Design the knee-side wall of a desk pedestal with two file drawers. Measure y back from its front edge and z up from its foot, in mm.

- It stands on an 18 thick floor and carries the desk top at z = 657.
- Floor: screws 5 x 50 from below at y = 70 and 465; 8 mm dowels at 102 and 433.
- Top: cam bolts at y = 70 and 465, dowels at 102 and 433.
- Drawer slides, 500 long, on the inside: screws at y = 37, 229 and 421, z = 157.5 and 483.5.
- Pedestal back, 15 thick, centred on y = 527.5, butts the inside: cam bolts at z = 55 and 602, dowels at 90 and 567.
- A modesty panel butts the knee side at y = 512.5: 5 mm screws at z = 100 and 497.
- Loads: 400 N on the top; 115 N from each open drawer.
- Only a screwdriver is used. The knee side is seen.
- 12,000 a year.

The fittings set the thickness here, not the load: 400 N on a 535 x 15 mm edge is only 0.05 MPa. A standard cam needs a pocket 12 mm deep, and 15 mm MDF leaves 3 mm behind it. The panel is 535 mm deep, so it ends flush with the pedestal's back.

I put the cam pockets on the inside, 34 mm below the top edge, where the drawers hide them. The slide and back-bolt pilots are also bored from the inside, 12 mm deep, so they do not break through to the knee side.

The modesty panel's two screws pass right through. Their heads are countersunk on the inside, and the countersinks end 2.5 mm short of the pedestal's back.

The foot has 33 mm deep pilots for the long screws, with a dowel hole beside each to locate the panel first. The piece is sawn, bored in its face and edges, and painted.

The part in FreeCAD (millimetres):

```python
"""Return inner side: the pedestal's knee-side wall.

x runs back from the middle of its depth, so the brief's y is x + 267.5.
z runs up from the foot, and the inside faces -y.
"""

import FreeCAD as App
import Part
from FreeCAD import Vector

HEIGHT, TOP_T, CAP_T, T = 780, 25, 18, 15
RETURN_W = 580
PLINTH_H = 75
GLIDE_H = 5
LEDGE, FRONT_LEDGE = 20, 25  # the floor stands out beyond the panel, at the back and the front
DECK, UNDER = GLIDE_H + PLINTH_H + CAP_T, HEIGHT - TOP_T
SIDE_H = UNDER - DECK
RETURN_D = RETURN_W - FRONT_LEDGE - LEDGE
GRID = 32
JOINT_IN = 70
DOWEL_D, DOWEL_L, DOWEL_OUT = 8, 30, 10
CAM_D, CAM_DEEP, CAM_IN, BOLT_HOLE = 15, 12, 34, 8  # standard 15 mm cam fitting
CAM_ROWS, SCREW_ROWS = (55, SIDE_H - 55), (90, SIDE_H / 2, SIDE_H - 90)
TIE_ROWS = (100, SIDE_H - 160)
PILOT = {3.5: 2.5, 4: 2.8, 4.2: 3, 4.8: 3.5, 5: 3.5}  # drill for each screw size
LONG_SCREW = (5, 50)
RAIL_SCREW = (3.5, 12.7)
FACE_DEEP = 12  # blind holes in the face of a carcass panel
GAP = 5  # over and under every front, more than the play of its fixings
FILE_PITCH = (SIDE_H - GAP) / 2
BOX_LIFT = 30
FILE_H = 250
RAIL_HOLES = [37 + k * GRID for k in (0, 6, 12)]  # the 32 mm system's, in cabinet and drawer members

UP, DOWN, INWARD = Vector(0, 0, 1), Vector(0, 0, -1), Vector(0, 1, 0)  # drilling directions


def both(x, y=0, z=0):
    return [Vector(-x, y, z), Vector(x, y, z)]


def drill(points, direction, diameter, depth):
    return [Part.makeCylinder(diameter / 2, depth, p, direction) for p in points]


JOINT_X = RETURN_D / 2 - JOINT_IN  # the cams or screws near the ends of a level edge
DOWEL_X = JOINT_X - GRID  # and the dowels beside them
BACK_X = RETURN_D / 2 - T / 2  # middle of the pedestal's back
SCREEN_X = RETURN_D / 2 - 1.5 * T  # middle of the modesty panel
RAIL_ROWS = [GAP / 2 + k * FILE_PITCH + BOX_LIFT + FILE_H / 2 for k in (0, 1)]
INSIDE = -T / 2  # y of the inside face

side = Part.makeBox(RETURN_D, T, SIDE_H, Vector(-RETURN_D / 2, -T / 2, 0))

# foot edge: dowel holes, and pilots for long screws
side = side.cut(
    drill(both(DOWEL_X), UP, DOWEL_D, DOWEL_L - DOWEL_OUT + 1)
    + drill(both(JOINT_X), UP, PILOT[LONG_SCREW[0]],
            min(LONG_SCREW[1] - CAP_T + 1, 10 * PILOT[LONG_SCREW[0]]))
)

# top edge: bolt holes of the cams, and dowel holes
side = side.cut(
    drill(both(JOINT_X, z=SIDE_H), DOWN, BOLT_HOLE, CAM_IN - CAM_D / 3)
    + drill(both(DOWEL_X, z=SIDE_H), DOWN, DOWEL_D, DOWEL_L - DOWEL_OUT + 1)
)

# inside face: cam pockets, drawer slides, the back's cam bolts and dowels, the modesty panel's countersunk screws
rail_points = [Vector(y - RETURN_D / 2, INSIDE, z) for z in RAIL_ROWS for y in RAIL_HOLES]
tie_points = [Vector(SCREEN_X, INSIDE, z) for z in TIE_ROWS]
side = side.cut(
    drill(both(JOINT_X, INSIDE, SIDE_H - CAM_IN), INWARD, CAM_D, CAM_DEEP)
    + drill(rail_points, INWARD, PILOT[RAIL_SCREW[0]], FACE_DEEP)
    + drill([Vector(BACK_X, INSIDE, z) for z in CAM_ROWS], INWARD, PILOT[LONG_SCREW[0]], FACE_DEEP)
    + drill([Vector(BACK_X, INSIDE, z) for z in SCREW_ROWS[::2]], INWARD, DOWEL_D, DOWEL_OUT + 1)
    + drill(tie_points, INWARD, LONG_SCREW[0] + 0.5, T + 1)
)
# 90 degree countersinks, as deep as their radius
side = side.cut([Part.makeCone(LONG_SCREW[0], 0, LONG_SCREW[0], p, INWARD) for p in tie_points])

result = side
Part.show(result)
```
